A welding robot's cast base has an opening on top, through which the encoder batteries are changed. This part closes it and carries the battery board on its underside, so both come out together.

Measured from the opening's centre:
- The opening is 76 × 100 mm, in a flat milled pad of 94 × 134 mm.
- Four M4 threads in the pad lie at ±34 and ±58 mm.
- A rubber gasket lies between pad and cover.
- The board, 70 × 94 mm and about 0.1 kg with its cells, hangs on four M3 spacers at ±30 and ±42 mm. They are 4.2 mm outside and 8 mm long, and are pressed into the cover.
- The board's near face must lie 6 mm below the cover.
- Weld spatter, grinding dust and an occasional boot.

We need 1,500 a year.

Opening the base should bring the batteries out with the lid, so one flat plate does both jobs. It is 2 mm DC01 steel, laser cut, deburred and painted. Steel stands up to spatter and a boot, and a flat blank needs no tool.

The outline is 92 × 132 mm with 8 mm corners, 1 mm inside the pad all round. That leaves a sealing land 8 mm wide along the sides and 16 mm at the ends, where the four 4.5 mm screw holes sit outside the opening.

Four more holes, 4.2 mm wide, take the spacers. These start flush with the outer face, so 2 mm of their 8 mm length is held in the sheet and the board hangs the 6 mm below that is asked for. The 70 × 94 mm board then passes the opening with 3 mm to spare on each side.

CAD program (build123d, mm):

```python
"""Battery cover."""

import math
from typing import NamedTuple
from build123d import *

PITCH = {3: 0.5, 4: 0.7, 5: 0.8, 6: 1, 8: 1.25, 10: 1.5, 12: 1.75, 16: 2}
CLEARANCE = {3: 3.4, 4: 4.5, 5: 5.5, 6: 6.6, 8: 9, 10: 11, 16: 18}
COUNTERBORE = {3: 6.5, 4: 8, 5: 10, 6: 11, 8: 15, 10: 18, 16: 34}
LEAD_IN = 0.5
WASHERS = {4: (4.3, 9, 0.8), 5: (5.3, 10, 1), 6: (6.4, 12, 1.6), 8: (8.4, 16, 1.6)}  # ISO 7089, 300 HV


class Holes(NamedTuple):
    """Like holes whose mouths look along "way", at that level. Points are (y, z), (x, z) or (x, y)."""
    way: str
    level: float
    points: list
    d: float
    depth: float
    kind: str = "plain"  # plain (through), flat (with a floor), fit (H7, with a lead-in) or tap
    pitch: float = 0


class Screws(NamedTuple):
    """Like cap screws on one body: the heads look along "way", the thread starts at "level", under "grip" of clamped work."""
    body: str
    way: str
    level: float
    points: list
    size: int
    length: int
    grip: float
    washer: bool = False

    @property
    def seat(self):
        return self.level + self.grip * (1 if self.way[0] == "+" else -1)

    def tapped(self, depth=None):
        pitch = PITCH[self.size]
        return Holes(self.way, self.level, self.points, self.size, depth or math.ceil(self.length - self.grip + 2 * pitch), "tap", pitch)

    def clear(self):
        return Holes(self.way, self.seat, self.points, CLEARANCE[self.size], self.grip)

    def clear_from_behind(self):
        return Holes({"+": "-", "-": "+"}[self.way[0]] + self.way[1], self.level, self.points, CLEARANCE[self.size], self.grip)

    def sunk(self, level):
        d = WASHERS[self.size][1] + 1 if self.washer else COUNTERBORE[self.size]
        return Holes(self.way, level, self.points, d, abs(level - self.seat), "flat")


def polar(radius, angle, centre=(0, 0)):
    return (centre[0] + radius * math.cos(math.radians(angle)), centre[1] + radius * math.sin(math.radians(angle)))


def oblong(u0, u1, v0, v1, r):
    """The corner circles (u, v, radius) of a rounded rectangle."""
    return [(u0 + r, v0 + r, r), (u1 - r, v0 + r, r), (u1 - r, v1 - r, r), (u0 + r, v1 - r, r)]


SHEET = 2  # flat covers
GASKET = 1.2
BOX_H = 120
BOX_PAD = BOX_H + 2
BATTERY_X = -236
BATTERY_COVER = oblong(-46, 46, -66, 66, 8)
BOARD_HOLES = [(x, y) for x in (-30, 30) for y in (-42, 42)]
BATTERY_SCREWS = Screws("base", "+Z", BOX_PAD, [(BATTERY_X + x, y) for x in (-34, 34) for y in (-58, 58)], 4, 10, SHEET + GASKET)
WAYS = {"+X": (1, 0, 0), "-X": (-1, 0, 0), "+Y": (0, 1, 0), "-Y": (0, -1, 0), "+Z": (0, 0, 1), "-Z": (0, 0, -1)}


def spot(way, level, point=(0, 0)):
    """The point (u, v) of the plane that is square to "way" at that level."""
    u, v = point
    return {"X": (level, u, v), "Y": (u, level, v), "Z": (u, v, level)}[way[1]]


def facing(way, level, point=(0, 0)):
    """A place on that plane, with its z along "way"."""
    across = {"+X": (0, 1, 0), "-X": (0, -1, 0)}.get(way, (1, 0, 0))
    return Plane(spot(way, level, point), x_dir=across, z_dir=WAYS[way]).location


def outline(corners, inset=0):
    """The face inside a band laid anticlockwise round circles (u, v, radius); a negative radius is a hollow corner."""
    if len(corners) == 1:
        return Face(Wire.make_circle(corners[0][2] - inset, Plane((*corners[0][:2], 0))))
    sides = []
    for (u0, v0, r0), (u1, v1, r1) in zip(corners, corners[1:] + corners[:1]):
        out = math.degrees(math.atan2(v1 - v0, u1 - u0) - math.acos((r0 - r1) / math.hypot(u1 - u0, v1 - v0)))
        sides.append((Vector(polar(r0 - inset, out, (u0, v0))), Vector(polar(r1 - inset, out, (u1, v1)))))
    edges = []
    for (start, end), (following, _) in zip(sides, sides[1:] + sides[:1]):
        edges.append(Edge.make_line(start, end))
        if (following - end).length > 1e-6:
            edges.append(Edge.make_tangent_arc(end, end - start, following))
    return Face(Wire(edges))


def turned(profile):
    """The solid of a closed profile of (diameter, z) about the z axis."""
    return Solid.revolve(Face(Wire.make_polygon([(d / 2, 0, z) for d, z in profile])), 360, Axis.Z)


def drill(*sets):
    """Cuts sets of holes in the piece that is being built. A tapped hole is drilled two pitches deeper than its thread."""
    for holes in sets:
        d, depth = holes.d, holes.depth
        profile = [(d + 2 * LEAD_IN, 0), (d, -LEAD_IN), (d, -depth)] if holes.kind == "fit" else [(d, 0), (d, -depth)]
        if holes.kind == "tap":
            profile += [(d - holes.pitch, -depth), (d - holes.pitch, -depth - 2 * holes.pitch)]
        cutter = turned([(0, 0), *profile, (0, profile[-1][1])])
        add([facing(holes.way, holes.level, point) * cutter for point in holes.points], mode=Mode.SUBTRACT)


def flat_cover(corners, points, size, thickness=SHEET):
    with BuildPart() as cover:
        with BuildSketch():
            add(outline(corners))
            with Locations(*points):
                Circle(CLEARANCE[size] / 2, mode=Mode.SUBTRACT)
        extrude(amount=thickness)
    return cover.part


def shifted(corners, u, v):
    return [(a + u, b + v, *rest) for a, b, *rest in corners]


with BuildPart() as cover:
    add(flat_cover(BATTERY_COVER, shifted(BATTERY_SCREWS.points, -BATTERY_X, 0), 4))
    drill(Holes("+Z", SHEET, BOARD_HOLES, 4.2, SHEET))

result = cover.part
```
